- Cover over a mower's left front spring arm, and mudguard for the wheel beside it.
- Datum: the spring's axis where it leaves the arm's flat top. z runs up the axis, which leans 20° forward; x points out to the wheel, y to the rear; mm.
- The arm is a triangular plate under z 0, from x −70 to 22, half width 51 at x −56. A round cap, 32 mm across, rises from it at the datum. The mower's nose cover hides the plate inboard of a line from x −40 at its front to x −37 at its rear.
- The arm can take screws at x −8.5, y ±23.
- The wheel has a radius of 86, its axle at y −34, z −93. Its inner face is at x 46. Its shoulder is round: the radius is 70 at that face and reaches 86 at x 62.
- On a kerb the wheel's inner face rises 16 mm and its top leans 6 mm inward. It must not touch.
- Flying grass, stones and sun. The customer wants the arm to show through.
- 60,000 a year.

The arm should show, and stones will hit the cover, so it is a clear, smoked polycarbonate moulding from a polished tool. The grade must be UV-stabilised, as plain polycarbonate yellows and turns brittle in the sun. The sheet is nominally 2 mm thick.

Over the arm it forms a shallow hat that fits the plate's outline and stops short of the nose cover. A 33 mm hole lets the spring's cap through, and two 3.5 mm screws go into the arm at pads 3.2 mm high.

Toward the wheel the sheet steps up steeply to about z 13, then falls to the rear with the wheel's curve. It ends at x 60, so it covers only the wheel's inner edge, where grass would be thrown at the arm. A rim 1.2 mm proud stiffens that edge.

A lip is turned down along the mudguard's front edge. It runs out before it reaches the wheel, because the raised, leaning wheel needs that room. A bead follows the edge of the front wing.

The model, in CadQuery:

```python
"""Fairing left."""

import math
import cadquery as cq

DRAFT = 1
FINE = 0.6  # draft of ribs, bosses and bores
ARM_PLAN = [(-70, -30, 3), (-56, -51, 3), (-36, -50, 6), (22, -12, 16), (22, 12, 16), (-36, 50, 6), (-56, 51, 3), (-70, 30, 3)]
FAIRING_SCREWS = [(-8.5, -23), (-8.5, 23)]
MUDGUARD_PLAN = [(20, -29.5, 1), (38, -25.5, 5), (60, -15, 5), (60, 71, 6), (39, 75, 5), (31, 67, 4), (20, 65, 1)]
FAIRING_PLAN = [(-36, -56, 1), (-39, -93, 3), (-32, -100, 5), (8, -83, 5), (23, -29, 3), *MUDGUARD_PLAN[1:6], (-5, 60.5, 6), (-25, 50, 1), (-35, 25, 2), (-19, 12, 3), (-19, -12, 3), (-35, -25, 2)]
MUDGUARD_RIM, MUDGUARD_LIP = 1.2, [(20, -40), (20, -11), (32, -11, 3), (40, 4.5, 6), (48, 18), (70, 18), (70, -40)]  # the lip's lower edge (x, z) clears the wheel, also when a kerb raises and tilts it
FAIRING_PAD = [(-15, 23, 1), (-29, 34, 1), (-30, 25.5, 1), (-19.5, 17, 1)]
WING_PLAN = [(-33, -59, 2.5), (-36, -92, 3), (-31, -96.5, 3), (6, -80.5, 4), (18, -36, 2.5), (12, -28, 2.5)]


def tan(degrees):
    return math.tan(math.radians(degrees))


def rect(x0, x1, y0, y1):
    return [(x0, y0), (x1, y0), (x1, y1), (x0, y1)]


def outline(points, z=0, inset=0):
    """A closed wire through (x, y, corner radius), moved inward by inset, which also comes off the radii."""
    spots = [cq.Vector(p[0], p[1], z) for p in points]
    turn = math.copysign(1, sum(a.cross(b).z for a, b in zip(spots, spots[1:] + spots[:1])))
    ways = [(b - a).normalized() for a, b in zip(spots, spots[1:] + spots[:1])]
    corners = []
    for k, spot in enumerate(spots):
        a, b = ways[k - 1], ways[k]
        sine = a.cross(b).z
        corner = spot + (b - a) * (inset * turn / sine)
        r = points[k][2] if len(points[k]) > 2 else 0
        r = r and max(r - inset * math.copysign(1, sine * turn), 0.3)
        half = a.getAngle(b) / 2
        corners.append((corner - a * (r * math.tan(half)), corner + (b - a).normalized() * (r / math.cos(half) - r), corner + b * (r * math.tan(half)), r))
    edges = []
    for here, there in zip(corners, corners[1:] + corners[:1]):
        if here[3]:
            edges.append(cq.Edge.makeThreePointArc(*here[:3]))
        edges.append(cq.Edge.makeLine(here[2], there[0]))
    return cq.Wire.assembleEdges(edges)


def blend(wires):
    return cq.Workplane(obj=cq.Solid.makeLoft(wires, True))


def taper(points, z0, z1, draft=DRAFT, inset=0, at=None):
    """A drafted extrusion that narrows from z0 toward z1; the outline holds at z0, or at the height given."""
    lean = tan(draft) * math.copysign(1, z1 - z0)
    return blend([outline(points, z, inset + lean * (z - (z0 if at is None else at))) for z in (z0, z1)])


def slab(points, x0, x1, on="XY", inset=0):
    solid = cq.Solid.extrudeLinear(outline(points, x0, inset), [], cq.Vector(0, 0, x1 - x0))
    return cq.Workplane(obj=solid.moved(cq.Location(cq.Plane.named(on))))


def one(body):
    return cq.Workplane(obj=max(body.solids().vals(), key=lambda s: s.Volume()))


def fairing_sheet(sink):
    """All that lies under the fairing's top: wings and mudguard with a steep step between them, and a hat over the spring arm."""
    stations = (-105, -50, -15, 15, 45, 82)
    rows = [(-45, 0, -8, -8, -8, -8, -10, -22), (22, 0, -8, -8, -8, -9, -20, -46), (28, 0.45, -8, -7.5, -6.5, -8, -21, -51), (37, 0.45, 3, 8.5, 9, 2, -19, -57),
            (42, 0.15, 5, 13, 13, 4.5, -18, -59), (66, 0, 7, 16, 16, 6.5, -17, -62)]
    wires = []
    for x, shift, *heights in rows:
        x += shift * sink
        points = [cq.Vector(x, y, z - sink * (1.35 if y > 40 else 1)) for y, z in zip(stations, heights)]
        feet = [points[-1], cq.Vector(x, stations[-1], -90), cq.Vector(x, stations[0], -90), points[0]]
        wires.append(cq.Wire.assembleEdges([cq.Edge.makeSpline(points, parameters=stations), *(cq.Edge.makeLine(a, b) for a, b in zip(feet, feet[1:]))]))
    return one(blend(wires).union(taper(ARM_PLAN, -30, 2 - sink, 4, sink - 2.2, at=0)))


fairing = fairing_sheet(0).cut(fairing_sheet(2)).intersect(slab(FAIRING_PLAN, -85, 25))

# A bead round the front wing, a pad by each screw, and the rim round the mudguard
wing_band = slab(WING_PLAN, -30, 5).cut(slab(WING_PLAN, -30, 5, inset=1.8))
fairing = fairing.union(one(fairing_sheet(-0.7).cut(fairing_sheet(1)).intersect(wing_band)))
for side in (1, -1):
    fairing = fairing.union(taper([(x, side * y, r) for x, y, r in FAIRING_PAD], 1.5, 2.7, 10))
rim_band = (
    taper(MUDGUARD_PLAN, -62, 18, FINE, 0.1)
    .cut(taper(MUDGUARD_PLAN, -62, 18, -FINE, 5.3))
    .intersect(taper(rect(38, 70, -40, 90), -62, 18, FINE))
)
fairing = fairing.union(one(fairing_sheet(-MUDGUARD_RIM).cut(fairing_sheet(1)).intersect(rim_band)))

# The lip that is turned down along its front edge, and runs out just before the wheel's inner face
lip = (
    taper(MUDGUARD_PLAN, 18, -30, FINE, 0.1)
    .cut(taper(MUDGUARD_PLAN, 18, -30, -FINE, 2.4))
    .intersect(fairing_sheet(1))
    .intersect(taper(rect(27, 70, -40, 30), 18, -30, FINE))
    .cut(slab(MUDGUARD_LIP, -60, 40, "XZ"))
)
fairing = fairing.union(one(lip))

for x, y in FAIRING_SCREWS:
    boss = cq.Solid.makeCone(5, 5 - 2.2 * tan(10), 2.2, cq.Vector(x, y, 1))
    fairing = fairing.union(cq.Workplane(obj=boss))
fairing = fairing.cut(cq.Workplane("XY", origin=(0, 0, -1)).circle(33 / 2).extrude(5))
fairing = fairing.cut(cq.Workplane("XY").pushPoints(FAIRING_SCREWS).circle(3.9 / 2).extrude(4))

result = fairing
```
